A small motor is stacked from a front shield, a steel can, a brush housing and an end cap, all about 34 mm across, and each of the three joints between them has to be sealed to IP54 from -20 to 60 °C. One face of every joint carries a land 31.8 mm in diameter and 0.8 mm high that rests on the other, and a keyway in the can's bore reaches out to 15.9 mm radius. Two long M2 bolts inside the motor clamp the whole stack; 150,000 pieces are needed a year.

All three joints have the same land, so one flat ring serves them all and cannot be mixed up on the line.

The material is NBR, which covers -20 to 60 °C. The lands hold the gap at 0.8 mm; a 1 mm sheet is squeezed 20%, enough to seal and little enough for two M2 bolts. Once the lands touch, more bolt force does not crush the rubber.

The ring is 34 mm outside and 32 mm inside. Its bore clears the land by 0.1 mm all round. It also lies just outside the keyway, 16 against 15.9 mm in radius, so the keyway does not open a leak across the seal. It is cut from sheet.

The model, in OpenSCAD:

```openscad
// Motor gasket.

$fn = 192;

GASKET = 1;
GASKET_W = 1;
MOTOR_D = 34;

eps = 0.01;

outside = MOTOR_D;
bore = MOTOR_D - 2 * GASKET_W;
height = GASKET;

difference() {
    cylinder(d = outside, h = height);
    translate([0, 0, -eps])
        cylinder(d = bore, h = height + 2 * eps);
}
```
